When this toy bird bows, its lower beak should open, and shut again by itself. Datum: the beak's pivot, on the head's middle plane, x forward, z up, mm.
- Pivot bores of 1.45 run from 0.8 to 3.25 either side of the middle.
- The head's front face is at x 2.8. The throat slot in it is 1.7 wide, from z -2.7 to 2.4.
- The upper beak is 5 wide and 5.5 long. Its underside starts at z 2.4 on the face and rises 5 degrees forward.
- A fixed finger, 2 wide and 1.5 thick with a round tip, moves back and up inside the bird during the bow. Its tip's centre goes from (-1.8, -9.3) to (-5.1, -5.4), the bend in its stem from (-2.1, -11.6) to (-4.6, -7.7), and the next bend from (-5, -14.6) to (-6.3, -11.5).
- Opening 10 to 25 degrees. The drive has under 0.02 mN·m to spare for it.
- 400,000 a year, two per toy.

With so little torque available I avoid a spring and let weight shut the beak. That makes it a lever: the beak in front, a 1.2 mm thick arm behind and below the pivot. About 50 mm³ of arm sits 4 mm behind the pivot, against some 25 mm³ of beak 4.5 mm ahead of it, so it closes against the upper beak.

The arm hangs 10.6 mm down, just behind the finger. The finger meets it almost as soon as the bow begins and pushes it back, which opens the beak about 19 degrees, or 2.7 mm at the tip.

The pivot is two moulded stubs of 1.2 mm, 6 mm over their ends, with 0.25 mm play in the bores so that nothing binds. The blade has 0.25 mm each side in the throat. The beak itself is 4.8 mm wide, slightly inside the upper one. Red ABS needs no paint, and the mould opens along the stubs.

The part in FreeCAD (millimetres):

```python
"""Lower beak. The arm hangs behind its pivot, so its weight shuts the beak.

Drawn in the bird's own frame, x forward and z up: the pivot, the brief's datum, lies at x 14.5, z 28.6 (JAW).
"""

import math
import FreeCAD as App
import Part
from FreeCAD import Vector

DRAFT = 1
FACE_X = 17.3
GAPE_Z = 31
GAPE_RISE = 5
LOWER_BEAK = [(0.2, 2.4, 2.6), (1.6, 2.2, 2.3), (3.2, 1.5, 1.6), (4.4, 0.8, 0.9), (5, 0.3, 0.45)]
JAW = (14.5, 28.6)
JAW_STUB = 1.2
JAW_SPAN = 6
JAW_T = 1.2
JAW_ARM = [(0.6, -1.2), (-3.6, -3.2), (-4.4, -6.4), (-2.7, -10.2), (-3.9, -10.6), (-6, -6.6), (-7.4, -3.4), (-7.4, -1.2), (-5.5, 0.6), (0, 1.3)]


def lean(length, angle=DRAFT):
    return length * math.tan(math.radians(angle))


def beak_form(rows, side):
    """Half ellipses above (side 1) or below (-1) the gape, which rises toward the tip."""
    wires = []
    for x, half, depth in rows:
        z = GAPE_Z + lean(x, GAPE_RISE)
        points = [Vector(FACE_X + x, half * math.cos(a), z + side * depth * math.sin(a)) for a in (math.pi * i / 8 for i in range(9))]
        arc = Part.BSplineCurve()
        arc.interpolate(Points=points, Parameters=[float(i) for i in range(9)])
        wires.append(Part.Wire([arc.toShape(), Part.LineSegment(points[-1], points[0]).toShape()]))
    return Part.makeLoft(wires, True, False, False, 8)


def jaw_plate(outline):
    """Plate of thickness JAW_T, centred on y 0, with its outline given from the pivot."""
    points = [Vector(JAW[0] + x, -JAW_T / 2, JAW[1] + z) for x, z in outline]
    return Part.Face(Part.makePolygon(points + points[:1])).extrude(Vector(0, JAW_T, 0))


blade = jaw_plate(JAW_ARM).fuse(jaw_plate([(0, -1), (3.4, 0.3), (3.4, 1.9), (1.2, 1.9), (-0.5, 1)])).removeSplitter()
stub = Part.makeCylinder(JAW_STUB / 2, JAW_SPAN, Vector(JAW[0], -JAW_SPAN / 2, JAW[1]), Vector(0, 1, 0))
beak = beak_form(LOWER_BEAK, -1).fuse(blade).fuse(stub)
beak = beak.makeChamfer(0.3, [e for e in beak.Edges if abs(e.CenterOfMass.y) > JAW_SPAN / 2 - 0.01])

result = beak
Part.show(result)
```
